A vacuum gripper lifts filled bags of up to 40 kg by their upper face. This part spreads the vacuum over the bag.

All is centred on the suction port. Above lies a flat duct with a 44 mm port. Four M8 screws come up from inside the part, at ±36 and ±50 mm; with its seal, each head is 9 mm high and must stay reachable. Below, a foam ring touches the bag: 285 mm outside, 230 inside, 20 thick, stuck on a flat face. Between them a perforated steel disc, 220 mm across and 3 thick, keeps the bag's skin out of the port; six M5 screws on a 204 mm circle hold it.

The blower gives 0.3 bar. A bag lifted at 1 g pulls with 785 N, even if its skin lies flat on the disc. 500 a year.

What counts is the area that still sucks when the skin lies on the disc. The room behind the disc is 192 mm across: 28,950 mm² × 0.03 N/mm² = 870 N, above the 785 needed. With the skin free, the foam's 230 mm opening gives 1.2 kN.

Every main surface is round, so the bowl is turned from a sawn disc of 6061, then drilled and tapped in a jig. It is 45 mm high, with a 12 mm floor round the 44 mm port.

The disc's ledge lies 11 mm below the floor, so the 9 mm screw heads clear it by 2. Unscrewing the disc lays them open. The ledge leaves room for M5 threads outside the 192 mm bore. Below it, the wall flares to 230 mm at the rim and meets the foam's inner edge without a step.

A 5 mm thick rim reaches out to 285 mm and backs the foam over its full width.

CAD program (build123d, mm):

```python
"""Suction bowl."""

import math
from collections import namedtuple
from build123d import *

def polar(radius, angle, x=0, y=0):
    return (x + radius * math.cos(math.radians(angle)), y + radius * math.sin(math.radians(angle)))


def circle_of(diameter, count, start=0):
    return [polar(diameter / 2, start + 360 * k / count) for k in range(count)]


def grid(xs, ys):
    return [(x, y) for x in xs for y in ys]


def both(*values):
    return [side * v for v in values for side in (-1, 1)]


PITCH = {3: 0.5, 4: 0.7, 5: 0.8, 6: 1, 8: 1.25, 10: 1.5, 12: 1.75, 16: 2, 20: 2.5, 24: 3}
CLEAR = {3: 3.4, 4: 4.5, 5: 5.5, 6: 6.6, 8: 9, 10: 11, 12: 13.5, 16: 17.5, 20: 22, 24: 25}
BOWL = (250, 45)
LIP = (285, 20)
Drilled = namedtuple("Drilled", "at way d depth tap tap_depth pitch ream")


def holes(plane, spots, d, depth, ream=False):
    """Holes into the face on plane."""
    return [Drilled(plane.from_local_coords((*spot, 0)), -plane.z_dir, d, depth, 0, 0, 0, ream) for spot in spots]


def tapped(plane, spots, m, length, pitch=None, through=False):
    """Tapped holes; blind ones are drilled three pitches deeper than the thread."""
    pitch = pitch or PITCH[m]
    return [h._replace(tap=m, tap_depth=length, pitch=pitch) for h in holes(plane, spots, round(m - pitch + 0.01, 1), length + (0 if through else 3 * pitch))]


def flipped(plane, z=0):
    """The plane at height z over plane, looking the other way."""
    return Plane(plane.offset(z).origin, plane.x_dir, -plane.z_dir)


def outline(corners):
    """A closed wire through corners (x, y) or (x, y, radius)."""
    points, arcs = [Vector(*c[:2]) for c in corners], []
    for k, corner in enumerate(corners):
        here, radius = points[k], corner[2] if len(corner) > 2 else 0
        back, on = (points[k - 1] - here).normalized(), (points[(k + 1) % len(points)] - here).normalized()
        half = math.radians(back.get_angle(on)) / 2
        leg = radius / math.tan(half)
        arcs.append((here + back * leg, here + (back + on).normalized() * (radius / math.sin(half) - radius), here + on * leg) if radius else (here,))
    edges = []
    for arc, following in zip(arcs, arcs[1:] + arcs[:1]):
        edges += [Edge.make_three_point_arc(*arc)] if len(arc) > 1 else []
        edges += [Edge.make_line(arc[-1], following[0])] if (arc[-1] - following[0]).length > 1e-6 else []
    return Wire(edges)


def sketch(corners, plane=Plane.XY):
    face = Face(outline(corners))
    return plane.location * (face if face.normal_at().Z > 0 else -face)


def spindle(profile, plane=Plane.XY):
    """The solid that a profile of corners (r, z) sweeps about the normal of plane."""
    return plane.location * Solid.revolve(sketch(profile, Plane.XZ), 360, Axis.Z)


def turned(profile, plane=Plane.XY, mode=Mode.ADD):
    return revolve(plane.location * sketch(profile, Plane.XZ), Axis(plane.origin, plane.z_dir), mode=mode)


def drill(table):
    """Takes a table of holes out of the part in hand."""
    bits = []
    for h in table:
        thread = [(h.tap / 2, -1), (h.tap / 2, h.tap_depth), (h.d / 2, h.tap_depth)] if h.tap else [(h.d / 2, -1)]
        floor = [(h.d / 2, h.depth)] if h.depth > h.tap_depth else []
        bits.append(spindle([(0, -1), *thread, *floor, (0, h.depth + 0.3 * h.d)], Plane(h.at, z_dir=h.way)))
    add(bits, mode=Mode.SUBTRACT)


HEAD_SCREWS = grid(both(36), both(50))
VACUUM_BORE = 44
BOWL_FLOOR, BOWL_LEDGE = 12, (192, 22)  # the ledge for the grid: its bore, and its height over the rim
GRID = (220, 3)
GRID_SCREWS = circle_of(204, 6)


def bowl_profile():
    """z is 0 at its rim."""
    r, height, (room, ledge) = BOWL[0] / 2, BOWL[1], BOWL_LEDGE
    return [(VACUUM_BORE / 2, height), (VACUUM_BORE / 2, height - BOWL_FLOOR), (room / 2, height - BOWL_FLOOR), (room / 2, ledge), (GRID[0] / 2 + 0.5, ledge), (r - 10, 0),
            (LIP[0] / 2, 0), (LIP[0] / 2, 5), (r, 5), (r - 4, height - 3), (r - 7, height)]


def bowl_holes():
    return holes(Plane.XY.offset(BOWL[1]), HEAD_SCREWS, CLEAR[8], BOWL_FLOOR) + tapped(flipped(Plane.XY, BOWL_LEDGE[1]), GRID_SCREWS, 5, 12)


with BuildPart() as bowl:
    turned(bowl_profile())
    drill(bowl_holes())

result = bowl.part
```
